Front half of a walking robot's torso skeleton; 5,000 a year, indoors. Datum: midway between the hip axes, x left, y back, z up. Points are (x, z).

- Four limb servos, 2.3 N m each about y, sit in clamps with faces at y −17.2. Recesses, 4.75 mm wide and 2.7 deep: (±19.5, 41.5), (±52.5, 41.5), (±51.5, 83.5), (±51.5, 116.5). Screws, 2.2 × 40, come through them from y 19.5.
- Neck collar on z: hub 25.6 mm, groove z 117.85 to 121. We hold its front half; the back frame meets us at y 0, with screws and 4.4 mm spigots at (±21.5, 116.5). A fall tilts it with 8 N m.
- Neck servo: face y −11, screws (15, 89), (15, 103).
- Main board: y −25, (±31, 47), (±31, 92).
- Chest shell: y −45, screws from behind (±44, 70), (±11, 32); 2.2 mm pins (±20, 109).
- Shoulder covers: y −25, (±35, 112), (±45, 105).
- Head lead, 1.2 mm strands: grip at x 28.6.

Everything here hangs off one plane just ahead of the clamps, so I make a plate 2.2 mm thick from y −17.3, and grow posts from it to each neighbour. At this volume it is injection moulded, parted at the inner face, in PA6-GF30 for stiffness.

Each servo's torque acts on two clamp screws 33 mm apart: 2.3 / 0.033 = 70 N, shared with the back frame. Spigots in the recesses carry it, not the screw shanks.

For the neck I stand half a deck on the plate, 3 mm thick with a 26 mm bore, on two walls 18 mm high that brace it against tilting. Its lead is gripped in a slit of 1.05 mm.

The chest stands far forward, so its posts are hollow towers with a 5.5 mm bore and a 2 mm floor; a driver reaches the screws from behind. Ribs 1.5 mm wide stiffen the plate's open middle, and a 12 × 20 mm window lets cables through.

The part in build123d (millimetres):

```python
"""Front frame."""

import functools
import math
from build123d import *

HIP_X = 36  # hip roll axes, each side of the middle; the torso's origin lies between them
SHOULDER_X, SHOULDER_Z = 93, 100  # shoulder roll axes
WALL = 2
PLATE = 2.2  # glass-filled frames
DRAFT = 1  # degrees
BORE_DRAFT = 0.6
GRIP_DRAFT = 0.5  # of the neck's half deck, its walls and its screw tubes
FIT = 0.1  # between pieces that locate each other
PILOT, CLEAR, HEAD_ROOM = 1.75, 2.4, 4.6  # holes for the 2.2 tapping screws and for M2, and the spigots that fill the clamps' recesses
DRIVER_WAY = 5.5
BOSS = 4.6
TOWER = 8.4  # hollow post with a screw at its floor
SERVO_W = 32
WAIST_FROM = 34
WAIST_TO = 49
WAIST_STEP = 1
SMALL_T = 22
SMALL_HOLES = [(-7, -15), (7, -15)]
YAW_SERVO_Z = 96
PH_AT = 4.7
EAR_Y = 16.5
EAR_SEAT = 14.5
EAR_Z = (WAIST_FROM + WAIST_TO) / 2
CLAMP_X = SERVO_W / 2 - WAIST_STEP + PLATE
THIN_STRAND_D = 1.2
FRAME_IN = CLAMP_X + FIT
FRAME_OUT = FRAME_IN + PLATE
FRAME_EDGE = [(44, 27, 3), (57, 35, 3), (57, 46, 2), (50, 52, 3), (50, 73, 3), (57.5, 79, 2), (57.5, 127.8, 1.5), (48, 127.8, 1.5), (43, 121, 3)]  # the horn props the shoulder cover
FRAME_SCREWS = [(s * x, z) for s in (-1, 1) for x, z in ((HIP_X - EAR_Y, EAR_Z), (HIP_X + EAR_Y, EAR_Z), (SHOULDER_X - EAR_Z, SHOULDER_Z - EAR_Y), (SHOULDER_X - EAR_Z, SHOULDER_Z + EAR_Y))]
CHEST_SCREWS, CHEST_POST = [(-44, 70), (44, 70), (-11, 32), (11, 32)], -45  # a driver reaches them between the servos, through the back frame
CHEST_PINS = [(-20, 109), (20, 109)]
YAW_SCREWS = [(-z, YAW_SERVO_Z + x) for x, z in SMALL_HOLES]
DECK_W, DECK_TOP, DECK_T, DECK_WALL_X, DECK_WALL_H = 62, 121, 3, 24.6, 18  # each frame carries half of the deck in which the neck runs
DECK_SCREWS, DECK_TUBE, DECK_SPIGOT, DECK_THREAD = [(-21.5, 116.5), (21.5, 116.5)], 6.6, 4.4, -13  # the screws cut their thread from this y on
DECK_LEAD_X, DECK_GRIP = 28.6, 1.05  # a slit that grips the lead to the head
MAIN_AT = (0, -25, 67)
MAIN_HOLES = [(x, y) for x in (-31, 31) for y in (-20, 25)]
HUB_D = 25.6
HUB_PLAY = 0.2
BRIDGE_FACE = -27
COVER_SCREWS = [(35, 112), (45, 105)]


def spot(axis, a, b, level):
    return Vector({"X": (level, a, b), "Y": (a, level, b), "Z": (a, b, level)}[axis])


def corners(points):
    """Each corner of a closed outline with the way back, the way on and its radius."""
    flat = [Vector(p[0], p[1]) for p in points]
    return [(here, flat[k - 1] - here, flat[(k + 1) % len(flat)] - here, points[k][2] if len(points[k]) > 2 else 0) for k, here in enumerate(flat)]


def outline(points, axis="Z", level=0):
    """A closed wire through (a, b) or (a, b, corner radius), square to the axis."""
    every = corners(points)
    wanted = [r / math.tan(math.radians(back.get_angle(on)) / 2) for _, back, on, r in every]
    room = [min(1, (on.length - 0.2) / max(wanted[k] + wanted[(k + 1) % len(every)], 0.01)) for k, (_, _, on, _) in enumerate(every)]
    runs = []
    for k, (here, back, on, r) in enumerate(every):
        share, half = min(room[k - 1], room[k]), math.radians(back.get_angle(on)) / 2
        back, on = back.normalized(), on.normalized()
        run = [here + back * wanted[k] * share, here + (back + on).normalized() * r * share * (1 / math.sin(half) - 1), here + on * wanted[k] * share] if r else [here]
        runs.append([spot(axis, p.X, p.Y, level) for p in run])
    edges = []
    for run, following in zip(runs, runs[1:] + runs[:1]):
        if len(run) > 1:
            edges.append(Edge.make_three_point_arc(*run))
        edges.append(Edge.make_line(run[-1], following[0]))
    return Wire(edges)


def inset(points, by):
    """The outline moved inward; outward if by is negative."""
    every = corners(points)
    hand = math.copysign(1, sum(here.cross(on).Z for here, _, on, _ in every))
    moved = []
    for here, back, on, r in every:
        first, second = Vector(back.Y, -back.X).normalized() * hand, Vector(-on.Y, on.X).normalized() * hand
        there = here + (first + second) * (by / (1 + first.dot(second)))
        moved.append((there.X, there.Y, r and max(r - by * math.copysign(1, on.cross(back).Z * hand), 0.25)))
    return moved


def slope(length, draft=DRAFT):
    return abs(length) * math.tan(math.radians(draft))


def stacked(axis, *layers):
    """A solid ruled through (outline, level) layers."""
    return Solid.make_loft([outline(points, axis, level) for points, level in layers], ruled=True)


def drafted(points, axis, start, end, draft=DRAFT):
    """An outline extruded from start to end, narrowing by the draft."""
    return stacked(axis, (points, start), (inset(points, slope(end - start, draft)), end))


def peg(axis, at, d, start, end, draft=BORE_DRAFT):
    """A round post or hole, d across at start, narrowing by the draft toward end."""
    origin = spot(axis, *at, start)
    base = Plane(origin, z_dir=spot(axis, *at, end) - origin)
    if not draft:
        return Solid.make_cylinder(d / 2, abs(end - start), base)
    return Solid.make_cone(d / 2, d / 2 - slope(end - start, draft), abs(end - start), base)


def pegs(axis, places, d, start, end, draft=BORE_DRAFT):
    return [peg(axis, at, d, start, end, draft) for at in places]


def spigot(axis, at, d, start, end):
    """A drafted post with a lead-in at its end."""
    with BuildPart() as post:
        add(peg(axis, at, d, start, end))
        chamfer(min(post.edges().filter_by(GeomType.CIRCLE), key=lambda edge: edge.radius), 0.3)
    return post.part


def oblong(width, height, radius=0, at=(0, 0)):
    return [(at[0] + a * width / 2, at[1] + b * height / 2, radius) for a, b in ((-1, -1), (1, -1), (1, 1), (-1, 1))]


def both_sides(half):
    return half + [(-p[0], *p[1:]) for p in reversed(half)]


def on_board(at, holes):
    return [(at[0] + x, at[2] + y) for x, y in holes]


def half_deck(way):
    """Half of the neck's bearing, on two walls. The halves meet in the middle, in tubes through which two screws draw them together."""
    root = way * FRAME_IN
    with BuildPart() as deck:
        add(drafted(oblong(DECK_W, DECK_T, 0, (0, DECK_TOP - DECK_T / 2)), "Y", root, 0, GRIP_DRAFT))
        add([drafted(oblong(PLATE, DECK_WALL_H, 0, (s * DECK_WALL_X, DECK_TOP - 1 - DECK_WALL_H / 2)), "Y", root, 0, GRIP_DRAFT) for s in (-1, 1)])
        add(pegs("Y", DECK_SCREWS, DECK_TUBE, root, 0, GRIP_DRAFT))
        add(peg("Z", (0, 0), HUB_D + 2 * HUB_PLAY, DECK_TOP - DECK_T - 1, DECK_TOP + 1, 0), mode=Mode.SUBTRACT)
    return deck.part


@functools.cache
def frame_plate(way):
    """What both torso frames share; way is -1 for the front and 1 for the back"""
    edge, cover_screws = both_sides(FRAME_EDGE), both_sides(COVER_SCREWS)
    rib_top = way * (FRAME_OUT + 1.6)
    with BuildPart() as frame:
        add(drafted(edge, "Y", way * FRAME_IN, way * FRAME_OUT))
        add(half_deck(way))
        add([drafted(oblong(94, 1.5, 0, (0, z)), "Y", way * FRAME_IN, rib_top) for z in (64, 76)])
        add([drafted(oblong(1.5, 88, 0, (x, 74)), "Y", way * FRAME_IN, rib_top) for x in (-9, 9)])
        add([spigot("Y", at, HEAD_ROOM, way * FRAME_IN, way * EAR_SEAT) for at in FRAME_SCREWS])  # into the clamps' ears
        add(pegs("Y", cover_screws, BOSS + 0.4, way * FRAME_IN, way * (-BRIDGE_FACE - WALL)))
        add(pegs("Y", YAW_SCREWS, 5.6, way * FRAME_IN, way * SMALL_T / 2))
        add(pegs("Y", cover_screws, PILOT, way * 30, way * 16, 0), mode=Mode.SUBTRACT)
        add(drafted(oblong(12, 20, 3, (0, 48)), "Y", way * (FRAME_OUT + 1), way * (FRAME_IN - 1)), mode=Mode.SUBTRACT)  # cable way
    return frame.part


posts = on_board(MAIN_AT, MAIN_HOLES)
with BuildPart() as frame:
    add(frame_plate(-1))
    add(pegs("Y", FRAME_SCREWS + DECK_SCREWS, BOSS + 0.4, -FRAME_IN, -FRAME_OUT - 2))
    add(pegs("Y", posts, BOSS + 0.4, -FRAME_IN, MAIN_AT[1]))
    add(pegs("Y", CHEST_SCREWS + CHEST_PINS, TOWER + 0.4, -FRAME_IN, CHEST_POST))
    add(pegs("Y", CHEST_SCREWS + CHEST_PINS, DRIVER_WAY, 1 - FRAME_IN, CHEST_POST + WALL), mode=Mode.SUBTRACT)
    add(pegs("Y", CHEST_SCREWS + CHEST_PINS, CLEAR, CHEST_POST + 3, CHEST_POST - 1, 0), mode=Mode.SUBTRACT)
    add(pegs("Y", FRAME_SCREWS + DECK_SCREWS + posts, PILOT, -30, DECK_THREAD + 1, 0), mode=Mode.SUBTRACT)
    add(pegs("Y", DECK_SCREWS, CLEAR + 0.3, 0, DECK_THREAD) + pegs("Y", DECK_SCREWS, DECK_SPIGOT + FIT, 0, -2), mode=Mode.SUBTRACT)
    add(drafted(oblong(DECK_GRIP, 2 * (PH_AT + 1.5 * THIN_STRAND_D + FIT), 0, (DECK_LEAD_X, 0)), "Z", DECK_TOP - DECK_T - 1, DECK_TOP + 1, 0), mode=Mode.SUBTRACT)
    add(pegs("Y", YAW_SCREWS, CLEAR + 0.2, -FRAME_OUT - 1, -10), mode=Mode.SUBTRACT)

result = frame.part
```
